A water jet is aimed by hand from the end of a short rubber hose. This piece joins the hose to a separate jet tip.

- Hose: 9.5 mm bore, 17 mm outside, butting against this piece. A 7 mm long metal ring will be crimped round its end.
- Tip: a brass tube with a 10.4 mm stem, fixed permanently and in line. Its smooth inner cone starts at 6.5 mm across, and the water should meet no step there.
- Pressure: up to 5 bar, which pushes the tip outward with about 43 N.
- It is dropped on floors, and held in wet hands.
- It is put away wet.
- 1,500 a year.

The waterway is 6.5 mm all the way, the same as the start of the tip's cone, so the water reaches it without a step.

The tip goes into a 10.5 mm socket, 6 mm deep, with a 0.05 mm gap a side for solder. The joint has π × 10.4 × 6 = 196 mm², and 43 N shears it by only 0.2 MPa. Socket and waterway are bored in one chucking, which keeps the tip in line with the flow.

I turn the piece from free-cutting brass bar, which solders well and doesn't rust. The body is a disc, 25 mm across and 10 mm thick, and gives the hose a shoulder to butt on. Its edges are rounded to 1.2 mm for hands and floors.

Behind it a 21 mm stem carries three barbs, 10.7 mm across, that grip the 9.5 mm hose. Their steep sides face the body and resist a pull. The first barb lies under the crimped ring.

CAD program (FreeCAD, mm):

```python
"""Nozzle."""

import FreeCAD as App
import Part
from FreeCAD import Vector

CHAMFER = 0.5
HOSE_BORE = 9.5
BARB_D, BARB_PITCH, BARBS, WATERWAY = 10.7, 6, 3, 6.5  # for 3/8 in hose
BARB_L = (BARBS + 0.5) * BARB_PITCH
NOZZLE_D = 25
NOZZLE_BODY = 10
NOZZLE_EDGE = 1.2
STEM_D = 10.5
CONE_Z = 4


def barbs():
    """Outline of a hose barb, from its shoulder at z = 0 down to its tip."""
    root, points = HOSE_BORE / 2, [(HOSE_BORE / 2, 0)]
    for k in range(BARBS):
        z = -(k + 0.5) * BARB_PITCH
        points += [(root, z), (BARB_D / 2, z - 0.8), (BARB_D / 2, z - 1.3)]
    return points + [(root - 0.2, -BARB_L)]


outline = [Vector(x, 0, z) for x, z in [(0, 0), *barbs(), (0, -BARB_L), (0, 0)]]
tail = Part.Face(Part.makePolygon(outline)).revolve(
    Vector(0, 0, 0), Vector(0, 0, 1), 360
)

nozzle = Part.makeCylinder(NOZZLE_D / 2, NOZZLE_BODY)
rims = [e for e in nozzle.Edges if isinstance(e.Curve, Part.Circle)]
nozzle = nozzle.makeFillet(NOZZLE_EDGE, rims).fuse(tail)

tip = Vector(0, 0, -BARB_L)
nozzle = nozzle.cut(Part.makeCylinder(WATERWAY / 2, BARB_L + NOZZLE_BODY, tip))
nozzle = nozzle.cut(
    Part.makeCylinder(STEM_D / 2, NOZZLE_BODY - CONE_Z, Vector(0, 0, CONE_Z))
)
nozzle = nozzle.cut(
    Part.makeCone(WATERWAY / 2 + CHAMFER, WATERWAY / 2, CHAMFER, tip)
)

result = nozzle
Part.show(result)
```
